The tail boom of a small helicopter is propped from below by two slanting struts. Each strut has a metal fitting at either end; this part joins the two fittings.

- Fittings: facing sockets of 5.1 mm bore, 12 mm deep, on one axis. Their floors are 424.8 mm apart.
- The fittings' fixing screws are 461 mm apart.
- Load: 42 N compression, when a 3 g landing throws the tail down. Side loads on the boom are carried by the boom itself.
- Keep it light, because it sits behind the centre of gravity.
- Outdoors, with oily exhaust.
- 2,000 a year are needed.

Buckling decides this strut, not strength. A drawn aluminium tube of 5 mm with a 0.8 mm wall has a second moment of 24 mm⁴. Taken as pinned at the fixing screws, it buckles at π² x 69,000 x 24 / 461² = 77 N, against the 42 N of a hard landing. A solid rod of that diameter would be only about a quarter stiffer, for nearly twice the mass.

The tube is sawn to 424 mm, which leaves 0.8 mm in all between the socket floors for cutting tolerance. Its diameter leaves 0.05 mm all round in the sockets, room for a film of adhesive. No holes are drilled, so the section is full along the whole length. It is anodised against weather.

CAD program (FreeCAD, mm):

```python
"""Brace."""

import FreeCAD as App
import Part
from FreeCAD import Vector

BOOM_Z = 205
INSIDE = 30
FRAME_T = 1.9
OUTSIDE = INSIDE + FRAME_T
BRACE_FOOT = (-83, 100)
FIN_CLAMP_Y = -535
FIN_CLAMP_LUG = 11
BRACE_DROP = 18
BRACE_D = 5
BRACE_TAB = 3
BRACE_REACH = 18
BRACE_FROM = Vector(OUTSIDE + BRACE_TAB / 2, *BRACE_FOOT)
BRACE_TO = Vector(FIN_CLAMP_LUG + BRACE_TAB / 2, FIN_CLAMP_Y, BOOM_Z - BRACE_DROP)
BRACE_L, BRACE_WALL = round((BRACE_TO - BRACE_FROM).Length - 2 * BRACE_REACH) - 1, 0.8
d = BRACE_D
wall = BRACE_WALL
length = BRACE_L

piece = Part.makeCylinder(d / 2, length)
piece = piece.cut(Part.makeCylinder(d / 2 - wall, length))

result = piece
Part.show(result)
```
